A 35 kg battery pack sits in a shallow tray in a field vehicle, and two identical hold-downs keep it there. Design the hold-down.

Datum is the top of the tray's side lips, on the pack's centreline. The pack is 320 mm wide and its top is 170 mm above the lips. Each lip is flat, reaches 200 mm from the centreline, and has a captive M6 nut at 186 mm. A 6 mm foam pad goes between your part and the pack, and should end up near 4 mm.

Allow for a jolt that lifts the pack with its own weight, about 175 N on each hold-down. The motors begin 225 mm from the centreline. The pack must come out upward with a hex key as the only tool. Sixty a year.

The pack's sides already rise from the tray, so the simplest path over it is a hat: up one side, across and down the other. I fold it from one 30 × 3 mm S235 strip, laser-cut with its holes and powder-coated.

Inside, it is 326 mm wide, which leaves 3 mm a side for the pack's tolerance. The top's underside stands 174 mm above the lips, so the foam is left with 4 mm. The feet end at about 200 mm, level with the lips. Their 6.6 mm holes take the M6 screws from above.

With no help from the legs, 175 N spread over the top bends it by 175 × 329 / 8 = 7.2 N·m. On a section modulus of 45 mm³ that is 160 MPa, below yield. The flat top would then bow by almost 6 mm, more than the foam's 2 mm of squeeze, so the hold on the pack has to be tested.

The model, in build123d:

```python
"""Battery strap."""

from build123d import *

BATTERY, BATTERY_PAD_T = (490, 320, 210), 3
TRAY_T, TRAY_PLAY, TRAY_H, TRAY_LIP = 2, 3, 45, 36
STRAP_W = 30
STRAP_T = 3
STRAP_SCREW_Y = 186
STRAP_PAD_SET = 4
CLEAR = {3: 3.4, 4: 4.5, 5: 5.5, 6: 6.6, 8: 9, 10: 11, 12: 13.5}  # ISO 273 clearance holes


def folded_section(plane, middle_line, t, radius):
    """A sheet of thickness t along its middle line, with this inside radius at the bends."""
    with BuildSketch(plane) as section:
        with BuildLine():
            FilletPolyline(*middle_line, radius=radius + t / 2)
        trace(line_width=t)
    return section.sketch


def circles(plane, d, places):
    with BuildSketch(plane) as holes:
        with Locations(*places):
            Circle(d / 2)
    return holes.sketch


def cut_through(sketch, reach):
    extrude(sketch, amount=reach, both=True, mode=Mode.SUBTRACT)


y, top = BATTERY[1] / 2 + TRAY_PLAY + STRAP_T / 2, TRAY_T + BATTERY_PAD_T + BATTERY[2] + STRAP_PAD_SET - TRAY_H + STRAP_T / 2
half = [(y, top), (y, STRAP_T / 2), (y + TRAY_LIP, STRAP_T / 2)]
with BuildPart() as strap:
    extrude(folded_section(Plane.YZ, [(-u, z) for u, z in half[::-1]] + half, STRAP_T, STRAP_T), amount=STRAP_W / 2, both=True)
    cut_through(circles(Plane.XY, CLEAR[6], [(0, s * STRAP_SCREW_Y) for s in (-1, 1)]), STRAP_T)

result = strap.part
```
